At the left end of a laser cutter's bridge, seen from the front, a removable cover must close two openings through which the beam mirrors are adjusted, and come off with screws undone from outside. From the end box's rear face and floor, the openings in the end wall run from 30 to 260 mm and from 360 mm to a slope between 658 and 558 mm, all 18 to 218 mm high; M4 threads sit in that wall at 608 mm, 188 mm high, and 678 mm, 48 mm high, and in the rear face 198 mm in from the end wall, 16 and 230 mm high, with 13.5 mm spacers on the rear pair. The cover may stand out 20 mm from the end wall and reach 215 mm in along the rear, where a lid begins; 120 are needed a year, in a dusty workshop.

A cover that wraps the rear corner can be held from two directions, so it needs only four screws. I fold it from 1.5 mm DC01, which is light to handle and stops a stray beam.

It stands 15 mm proud of both faces, which matches the 13.5 mm spacers plus the sheet. The corner is rounded to 15 mm. Along the rear it reaches 212 mm in, 3 mm short of the lid. It runs from 4 mm below the floor line to 245 mm up, past both openings.

The front edge slopes with the front opening. There the sheet folds in to the wall and then forward along it as a 23 mm foot, so its screws lie in plain sight. The top, the lower edge and the inner rear edge fold in 15 mm to close the gap against dust, and a small tab covers the rounded corner above and below. A plain lower edge would leave a slot 13.5 mm wide open under the whole cover, so that dust could reach the mirrors and a beam thrown downward could get out; the fold leaves a gap of about 2 mm to the edge of the box's floor plate. The front fold runs up to 4 mm from the top, as one that ended with the foot, 12 mm short, would leave a hole there. The foot stops lower to stay under the top, and a 2 mm notch frees its bend. Where folds meet at the corners, gaps of up to about 5 mm stay, none of them opposite a mirror opening. It is laser-cut, folded and powder-coated.

The model, in CadQuery:

```python
"""Near end shroud, for the left end seen from the front.

x runs forward from the end box's rear face, y inward from the end wall's outer face, and z up from the workshop floor; the box's floor is at z = 842.
"""

import cadquery as cq

SKIN = 2
COVER = 1.5
BEND_RADIUS = 2
CLEAR = {3: 3.4, 4: 4.5, 5: 5.5, 6: 6.6, 8: 9}
PROUD = 15
GANTRY_HALF = 1000
BAY_HALF = 786
BOX_IN = BAY_HALF + 2
BOX_WIDE = GANTRY_HALF - BOX_IN
SHROUD_Z, SHROUD_NOSE = (838, 1087), (690, 565)
SHROUD_SCREW_Y, SHROUD_SCREWS_Z = 802, (858, 1072)
SHROUD_FOOT, SHROUD_FOOT_SCREWS = 23, ((608, 1030), (678, 890))
AHEAD = (1, 0, 0)


def air_bend(t):
    """The outside radius that the brake gives a sheet."""
    return t + max(t, BEND_RADIUS)


def flange(part, start, end, up, height, t, trim=(0, 0)):
    """Folds an edge of a sheet toward up. The edge runs on the outer face, with the sheet on its left as seen from up."""
    start, up = cq.Vector(start), cq.Vector(up)
    way = cq.Vector(end) - start
    plane = cq.Plane(start, up.cross(way), way)
    setback = air_bend(t)
    edge = cq.Workplane(plane).rect(setback, t, centered=False).extrude(way.Length)
    fold = (
        cq.Workplane(plane)
        .workplane(offset=trim[0])
        .moveTo(0, height)
        .lineTo(0, setback)
        .tangentArcPoint((setback, 0), relative=False)
        .lineTo(setback + 0.2, 0)
        .lineTo(setback + 0.2, t)
        .lineTo(setback, t)
        .tangentArcPoint((t, setback), relative=False)
        .lineTo(t, height)
        .close()
        .extrude(way.Length - sum(trim))
    )
    return part.cut(edge).union(fold)


(low, high), inner, gap, inward = SHROUD_Z, -BOX_WIDE, air_bend(COVER) + 0.5, cq.Vector(0, -1, 0)
chin, brow = cq.Vector(SHROUD_NOSE[0], PROUD, low), cq.Vector(SHROUD_NOSE[1], PROUD, high)
slope, ear = (brow - chin).normalized(), PROUD - 3 * COVER
ahead = slope.cross(inward)
to_wall = inward * PROUD - ahead * COVER

part = (
    cq.Workplane("XY", origin=(0, 0, low))
    .moveTo(chin.x, PROUD)
    .lineTo(0, PROUD)
    .tangentArcPoint((-PROUD, 0), relative=False)
    .lineTo(-PROUD, inner)
    .lineTo(COVER - PROUD, inner)
    .lineTo(COVER - PROUD, 0)
    .tangentArcPoint((0, PROUD - COVER), relative=False)
    .lineTo(chin.x, PROUD - COVER)
    .close()
    .extrude(high - low)
)
part = part.cut(
    cq.Workplane("XZ", origin=(0, PROUD, 0))
    .polyline([(chin.x, low), (chin.x, high), (brow.x, high)])
    .close()
    .extrude(PROUD)
)

# The lower edge folds in like the top; a plain one would leave a slot under the whole cover
part = flange(part, (1, PROUD, low), chin, inward, PROUD, COVER, (SKIN, 2 * gap))
part = flange(part, (-PROUD, inner, low), (-PROUD, -1, low), AHEAD, PROUD, COVER, (gap, SKIN))
part = flange(part, chin, brow, inward, PROUD, COVER, (gap, gap))
# The nose ends in a foot that lies on the end wall; it stops under the top, with a relief at the end of its bend
part = flange(
    part,
    brow - slope * (3 * gap - SKIN) + to_wall,
    chin + slope * gap + to_wall,
    ahead,
    SHROUD_FOOT,
    COVER,
    (SKIN, 0),
)
part = flange(part, brow, (1, PROUD, high), inward, PROUD, COVER, (gap, SKIN))
part = flange(part, (-PROUD, -1, high), (-PROUD, inner, high), AHEAD, PROUD, COVER, (SKIN, gap))
part = flange(part, (-PROUD, inner, high), (-PROUD, inner, low), AHEAD, PROUD, COVER, (gap, gap))

for level in (low, high - COVER):
    part = part.union(
        cq.Workplane("XY", origin=(0, 0, level))
        .moveTo(gap, 0)
        .lineTo(gap, ear)
        .lineTo(-1, ear)
        .tangentArcPoint((-ear, 1), relative=False)
        .lineTo(-ear, 0)
        .close()
        .extrude(COVER)
    )

part = part.cut(
    cq.Workplane("YZ", origin=(-PROUD, 0, 0))
    .pushPoints([(SHROUD_SCREW_Y - GANTRY_HALF, z) for z in SHROUD_SCREWS_Z])
    .circle(CLEAR[4] / 2)
    .extrude(COVER)
)
part = part.cut(
    cq.Workplane("XZ", origin=(0, COVER, 0))
    .pushPoints(SHROUD_FOOT_SCREWS)
    .circle(CLEAR[5] / 2)
    .extrude(COVER)
)

# Pieces are drawn for the far side and mirrored for the near one
result = part.mirror("XZ")
```
